This is the fixed friction face of a motor's holding brake. It also joins the brake, built and tested as a unit, to the motor's housing. Angles are about the shaft axis.

- Housing side: a flat seat in a 51.1 mm recess, 1.5 mm deep. It has 3.4 mm holes through a 3 mm wall at radius 20.6 mm, at 60°, 180° and 300°, and a 2 mm dowel at radius 21.7 mm, 270°. Screws can only be turned from beyond that wall.
- Brake side: 5 mm spacers with 3.2 mm bores at radius 21.7 mm, at 90°, 210° and 330°, with M3 threads behind them.
- Lining: 31 to 37.6 mm in diameter, pressed on with 157 N; friction up to 0.95 N·m.
- A 21.5 mm hub turns through the middle.
- Two 1 mm wires pass at radius 22 mm, 150°.
- 10,000 a year.

Two sets of screws meet in one thin plate. The three that hold the brake together enter from the housing side, where the plate must lie flat, so their holes are countersunk. At 2.8 mm thick the plate keeps about 1 mm of straight hole under each 90° sink.

The three that hold the brake to the housing come through its wall, so the plate itself is tapped M3. That gives more than five turns of thread. A 2.1 mm hole slips over the dowel and clocks the brake.

The outside is 51 mm, centred by the recess with 0.1 mm of play. The 24 mm bore clears the hub by 1.25 mm. A notch 5.1 mm wide lets the wires through. On the lining's side every hole and the notch stay outside radius 18.8 mm, so the friction ring runs on unbroken steel.

DC01 is blanked, then drilled and tapped in a jig. Both faces are ground, because this face sets the brake's gap, and the plate is zinc plated.

The model, in CadQuery:

```python
"""Brake plate. It is the brake's mounting flange too; the coil's tails pass through its notch."""

import math
import cadquery as cq

DOWEL_SLIP = 2.1
WIRE_R = 22
WIRE_ANGLE = 150
BRAKE_D = 51
SPACER_R = 21.7
SPACER_BORE = 3.2
NOTCH_W = 5.1
BRAKE_SCREW_R, BRAKE_SCREW_ANGLE, BRAKE_DOWEL_ANGLE = 20.6, 60, 270
PLATE_T = 2.8
PLATE_BORE = 24
SINK_D = 6.72


def polar(r, angle):
    return r * math.cos(math.radians(angle)), r * math.sin(math.radians(angle))


def circle_of(r, first, count):
    return [polar(r, first + 360 * k / count) for k in range(count)]


BRAKE_SCREWS = circle_of(BRAKE_SCREW_R, BRAKE_SCREW_ANGLE, 3)
BRAKE_DOWEL = polar(SPACER_R, BRAKE_DOWEL_ANGLE)
SPACER_ANGLES = [WIRE_ANGLE + 60 + 120 * k for k in range(3)]
SPACERS = [polar(SPACER_R, angle) for angle in SPACER_ANGLES]
# The underside, seen from below: its y runs along -Y
OVER = cq.Plane(origin=(0, 0, 0), xDir=(1, 0, 0), normal=(0, 0, -1))

notch = (
    cq.Workplane("XY")
    .transformed(rotate=(0, 0, WIRE_ANGLE))
    .center(WIRE_R + NOTCH_W / 2, 0)
    .slot2D(2 * NOTCH_W, NOTCH_W)
    .extrude(PLATE_T)
)

plate = (
    cq.Workplane("XY")
    .circle(BRAKE_D / 2)
    .circle(PLATE_BORE / 2)
    .extrude(PLATE_T)
    .cut(notch)
)

plate = (
    plate.copyWorkplane(cq.Workplane(OVER))
    .pushPoints([(x, -y) for x, y in SPACERS])
    .cskHole(SPACER_BORE, SINK_D, 90)
)

for d, places in ((3, BRAKE_SCREWS), (DOWEL_SLIP, [BRAKE_DOWEL])):
    plate = (
        plate.copyWorkplane(cq.Workplane("XY", origin=(0, 0, PLATE_T)))
        .pushPoints(places)
        .hole(d)
    )

result = plate
```
